A motor stands upright on a welding robot's turret and needs a removable cover against spatter and knocks. Datum: floor and turning axis; x rearward, y toward the upper arm.
- Motor: 130 mm square, centred at x = 104, y = -28, top at height 410.
- Turret side walls end at y = -130 and 70. Their rear edge runs from x = 55, height 403, through a curve near x = 108, height 345, to x = 130, height 238. The turret's roof ends at x = 20, height 450.
- The turret's floor ends at x = 227, between heights 236 and 246.
- Front fixings: M5 threads in pads at height 425, x = 38, y = -141 and 81.
- Rear fixings: M5 screws come up through a pad at height 250, x = 217, y = -50 and 10.
- A welding cable's clamp needs four M6 threads on the -y side, at x = 136 and 198, heights 328 and 370.
- 400 a year.

The hood is a deep box with a curved open front, and it must carry a heavy cable's clamp. A sand casting in A356 gives the shape, the fixing lugs and the clamp pads together; thin sheet would need a welded frame behind the clamp.

Walls are 4 mm, with 1.1° of draft so that the pattern draws. The front edge follows the turret's walls at a 1.5 mm gap, which hides casting scatter. The roof at 449 mm lies almost level with the turret's and leaves 35 mm over the motor. The foot reaches down to 238 mm and laps the floor's edge, so spatter that flies level has no straight way in there. The front edge alone would leave one: it does not lap the turret, and its slot is 1.5 mm wide across the roof and widens with the draft to 5 mm beside the walls at the foot. Edges drawn forward over the walls would still leave the slot open from ahead, so a bead of heat-resistant silicone fills it over its whole length. The bead is cut with a knife before the hood is lifted off, and laid anew whenever the hood is fitted.

Two 16 mm thick lugs sit on the front pads. At the rear, a 10 mm thick inner ledge is tapped for the screws from below, which leaves the back plain. Two ribs stand 10 to 11 mm proud of the drafted side and give the M6 threads their depth. They would lock the pattern in the sand, so they are loose pieces on it, drawn sideways once the pattern is out.

CAD program (CadQuery, mm):

```python
"""Hood."""

import math
import cadquery as cq

STOCK = 2.5  # left on a casting's machined faces
LEAST_DRAFT = 1.1

SIDE_NEAR = -130
SIDE_FAR = 70
HOOD_X, HOOD_TOP, HOOD_FOOT, HOOD_WALL, HOOD_GAP = 233, 449, 238, 4, 1.5
HOOD_LUG_Z, HOOD_LUG_X = 425, 38
WALL_EDGE = [(55, 403), (108, 345, 200), (130, HOOD_FOOT)]  # the side walls' curved back edge
MOTOR_1_Z = 250
EAR_PAD = (HOOD_X - 24, HOOD_X - 8, -60, 20)
HOOD_LUGS = [(HOOD_LUG_X, SIDE_NEAR - 11), (HOOD_LUG_X, SIDE_FAR + 11)]
HOOD_EARS = [(sum(EAR_PAD[:2]) / 2, y) for y in (-50, 10)]
HOOD_NEAR, HOOD_FAR = SIDE_NEAR - HOOD_GAP - HOOD_WALL, SIDE_FAR + HOOD_GAP + HOOD_WALL
HOOD_PADS, HOOD_PAD_Z, HOOD_PAD_Y = (136, 198), (316, 382), HOOD_NEAR - 12  # two pads for the welding cable's clamp
HOOD_TAB, EAR_T, EAR_FACED = 8, 10, HOOD_X - HOOD_WALL - 1


def oblong(x0, x1, y0, y1, r):
    """A rectangle with rounded corners."""
    return (
        cq.Sketch()
        .push([((x0 + x1) / 2, (y0 + y1) / 2)])
        .rect(x1 - x0, y1 - y0)
        .reset()
        .vertices()
        .fillet(r)
    )


def hood_box(inset):
    """The drafted box of the hood, drawn in by a wall's thickness."""
    flare = (HOOD_LUG_Z - HOOD_FOOT) * math.tan(math.radians(LEAST_DRAFT)) - inset
    return (
        cq.Workplane("XY", origin=(0, 0, HOOD_FOOT))
        .placeSketch(oblong(-10, HOOD_X - inset, HOOD_NEAR - flare, HOOD_FAR + flare, 24 - inset))
        .extrude(HOOD_TOP - HOOD_FOOT - inset, taper=LEAST_DRAFT)
        .faces(">Z")
        .edges()
        .fillet(7 - inset)
    )


def hood_block(inset):
    """Its front follows the turret's walls, at a gap that a bead of silicone fills."""
    start, edge = 20 + HOOD_GAP, [(x + HOOD_GAP, *rest) for x, *rest in WALL_EDGE]
    top, bend, r = cq.Vector(*edge[0]), cq.Vector(*edge[1][:2]), edge[1][2]
    foot = cq.Vector(edge[2][0] + 1, HOOD_FOOT - 5)

    # the bend's arc touches both straight edges at the same distance from the corner
    up, down = (top - bend).normalized(), (foot - bend).normalized()
    reach = r / math.tan(up.getAngle(down) / 2)
    arc_start, arc_end = bend + up * reach, bend + down * reach

    ahead = (
        cq.Workplane("XZ")
        .moveTo(-70, HOOD_FOOT - 5)
        .lineTo(-70, HOOD_TOP + 5)
        .lineTo(start, HOOD_TOP + 5)
        .lineTo(start, HOOD_LUG_Z + 1)
        .lineTo(top.x, HOOD_LUG_Z + 1)
        .lineTo(top.x, top.y)
        .lineTo(arc_start.x, arc_start.y)
        .tangentArcPoint((arc_end.x, arc_end.y), relative=False)
        .lineTo(foot.x, foot.y)
        .close()
        .extrude(200, both=True)
    )
    return hood_box(inset).cut(ahead)


def hood_lug(x, y):
    return (
        cq.Workplane("XY", origin=(0, 0, HOOD_LUG_Z - STOCK))
        .placeSketch(oblong(x - 15, x + 15, y - (8 if y < 0 else 12), y + (12 if y < 0 else 8), 6))
        .extrude(2 * HOOD_TAB + STOCK, taper=LEAST_DRAFT)
    )


outer = hood_block(0)
for x in HOOD_PADS:
    outer = outer.union(
        cq.Workplane("XZ", origin=(0, HOOD_NEAR, 0))
        .placeSketch(oblong(x - 7, x + 7, *HOOD_PAD_Z, 3))
        .extrude(HOOD_NEAR - HOOD_PAD_Y, taper=3)
    )

room = hood_block(HOOD_WALL).cut(
    cq.Workplane("XY", origin=(0, 0, MOTOR_1_Z - STOCK))
    .placeSketch(oblong(EAR_PAD[0], HOOD_X - 1, *EAR_PAD[2:], 1.5))
    .extrude(EAR_T + STOCK)
)

for x, y in HOOD_LUGS:
    outer = outer.union(hood_lug(x, y))
    room = room.cut(hood_lug(x, y))

hood = outer.cut(room)

# machined undersides of the lugs and the ears
hood = hood.cut(
    cq.Workplane("XY", origin=(10, -160, HOOD_LUG_Z - 2 * STOCK))
    .box(WALL_EDGE[0][0] + 1 - 10, 260, 2 * STOCK, centered=False)
)
hood = hood.cut(
    cq.Workplane("XY", origin=(EAR_PAD[0] - 1, -69, MOTOR_1_Z - 2 * STOCK))
    .box(EAR_FACED - EAR_PAD[0] + 1, 98, 2 * STOCK, centered=False)
)

# M5 clearance through the lugs, M5 threads through the ears
hood = hood.cut(
    cq.Workplane("XY", origin=(0, 0, HOOD_LUG_Z)).pushPoints(HOOD_LUGS).circle(5.5 / 2).extrude(2 * HOOD_TAB)
)
hood = hood.cut(
    cq.Workplane("XY", origin=(0, 0, MOTOR_1_Z)).pushPoints(HOOD_EARS).circle(5 / 2).extrude(EAR_T + 2)
)

# blind M6 threads in the pads, with their pilots and drill points
point = 2.5 / math.tan(math.radians(59))
thread = (
    cq.Workplane("XY")
    .polyline([(0, 0), (3, 0), (3, 9), (2.5, 9), (2.5, 12), (0, 12 + point)])
    .close()
    .revolve(360, (0, 0, 0), (0, 1, 0))
)
for x in HOOD_PADS:
    for z in (HOOD_PAD_Z[0] + 12, HOOD_PAD_Z[1] - 12):
        hood = hood.cut(thread.translate((x, HOOD_PAD_Y, z)))

result = hood
```
